- Joins a drone's thin plastic canopy to the hub plate, so that the canopy can be taken off and refitted many times.
- Datum: the plate's top face, and a line between two 3.4 mm holes in the plate, 14 mm apart. The plate is 3 mm thick, and screws come from below.
- The canopy's inner face stands 7.0 mm outboard of that line at its rim, 2 mm above the plate, and leans inward by 3° as it rises.
- A foam strip under the canopy's rim begins 5.2 mm outboard of the line. It is 3 mm thick when free.
- An opening in a plate above lets the piece pass on its way down. It is 28 mm wide and begins 7.5 mm inboard of the line.
- Load: the canopy's weight, about 0.2 kg, plus wind and vibration.
- Make 600 a year.

Thin plastic holds no thread, so a metal block stays bonded to the canopy and takes the screws. Aluminium 6061 keeps M3 threads through many refits.

I put every feature into one cross-section. The block can then be sawn from a long rebated strip and needs only two tapped holes. It is 24 mm wide and 14 mm high.

The outer face leans by 3° with the canopy and leaves about 0.12 mm for glue, so the bond is even from bottom to top. The program takes off 0.25 mm, but from a canopy face that it puts 0.13 mm too far out. A rebate at the foot, 3.5 mm high and 2.1 mm deep, steps over the foam. Without it the block would stand on the foam, not on the plate, and the screws would pull on the glue. The block ends 5.1 mm inboard of the holes, which leaves 2.4 mm in the opening above.

CAD program (CadQuery, mm):

```python
"""Canopy cleat. Bonded inside the skirt; its origin lies between its two screws."""

import math
import cadquery as cq

SIDES = (1, -1)
HUB_CORNER = 18  # the hub's twelve corners lie this far to each side of the arms
CANOPY_R = 152
CANOPY_DRAFT = 3
CANOPY_WALL = 1.6
CANOPY_ROUND = 2
CUSHION_T = 3
CUSHION_SQUEEZED = 2
CLEAT_W, CLEAT_L, CLEAT_H, CLEAT_SCREW_X, CLEAT_SCREW_Y = 24, 12, 14, 7, 140


CANOPY_INSIDE_Y = (CANOPY_R - CANOPY_WALL - CANOPY_ROUND) * math.cos(math.radians(30 - HUB_CORNER)) + CANOPY_ROUND


def cleat_section():
    """It stands on the lower plate, steps over the cushion and leans with the skirt."""
    face, step, lean = CANOPY_INSIDE_Y - CLEAT_SCREW_Y - 0.25, CUSHION_T + 0.5, math.tan(math.radians(CANOPY_DRAFT))
    skirt = [(face - (z - CUSHION_SQUEEZED) * lean, z) for z in (step, CLEAT_H)]
    return [(face - CLEAT_L, 0), (face - 2.2, 0), (face - 2.2, step), *skirt, (face - CLEAT_L, CLEAT_H)]


result = (
    cq.Workplane("YZ")
    .polyline(cleat_section())
    .close()
    .extrude(CLEAT_W / 2, both=True)
    .copyWorkplane(cq.Workplane("XY", origin=(0, 0, CLEAT_H)))
    .pushPoints([(s * CLEAT_SCREW_X, 0) for s in SIDES])
    .hole(2 * 1.5)
)
```
